- Holds a feed screw endways against its bearing plate, and shows how far the slide has moved.
- Datum: the plate's outer face. The screw's journal is 10.95 mm in diameter and runs 26 mm out to the crank's hub. It has a flat 4 mm from the axis and 6 mm long, centred 8 mm out.
- An index dot on the plate, 1.5 mm across, is centred 10 mm from the axis and must stay visible.
- The screw advances 3 mm a turn; the user wants to read 0.2 mm or finer.
- End play must be adjustable by hand tools at assembly and later.
- Thrust toward the plate: 300 N. Oily fingers, chips.
- Two per vise, so 10,000 a year.

One ring can do both jobs if it is fixed to the screw. I turn it from free-cutting steel bar, ream the bore to 11 mm, and plate it so that the marks stay legible.

The outside is 18 mm, so its edge stops just short of the index dot. That leaves a 3.5 mm wall, five turns of an M4 thread. A 5 mm set screw on the journal's flat then ends flush with the surface and can't catch a finger. The thread is at mid-length of the 16 mm ring, 8 mm from the plate. The flat is longer than the screw's point, so the collar can be pushed up to the plate before tightening. Its hold at 300 N is to be tested.

Thirty marks divide 3 mm into steps of 0.1 mm, 1.9 mm apart on the rim. They start at the plate's end, beside the dot; every fifth is 4.5 mm long instead of 3 mm.

CAD program (FreeCAD, mm):

```python
"""Collar. Thrust collar and dial: one tick is 0.1 mm of feed."""

import FreeCAD as App
import Part
from FreeCAD import Vector

BREAK = 0.5
M4 = 4
JOURNAL_D = 11
COLLAR_D, COLLAR_L = 18, 16
TICKS, TICK_GROUP, TICK_W, TICK_H, TICK_L, TICK_LONG = 30, 5, 1, 0.15, 3, 4.5

part = Part.makeCylinder(COLLAR_D / 2, COLLAR_L)
rims = [e for e in part.Edges if isinstance(e.Curve, Part.Circle)]
part = part.makeChamfer(BREAK, rims)
part = part.cut(Part.makeCylinder(JOURNAL_D / 2, COLLAR_L))
part = part.cut(
    Part.makeCylinder(M4 / 2, COLLAR_D, Vector(0, 0, COLLAR_L / 2), Vector(-1, 0, 0))
)

ticks = []
for i in range(TICKS):
    length = TICK_L if i % TICK_GROUP else TICK_LONG
    tick = Part.makeCylinder(
        TICK_W / 2, length, Vector((COLLAR_D + TICK_W) / 2 - TICK_H, 0, 0)
    )
    tick.rotate(Vector(0, 0, 0), Vector(0, 0, 1), 90 + i * 360 / TICKS)
    ticks.append(tick)
part = part.cut(ticks)

result = part
Part.show(result)
```
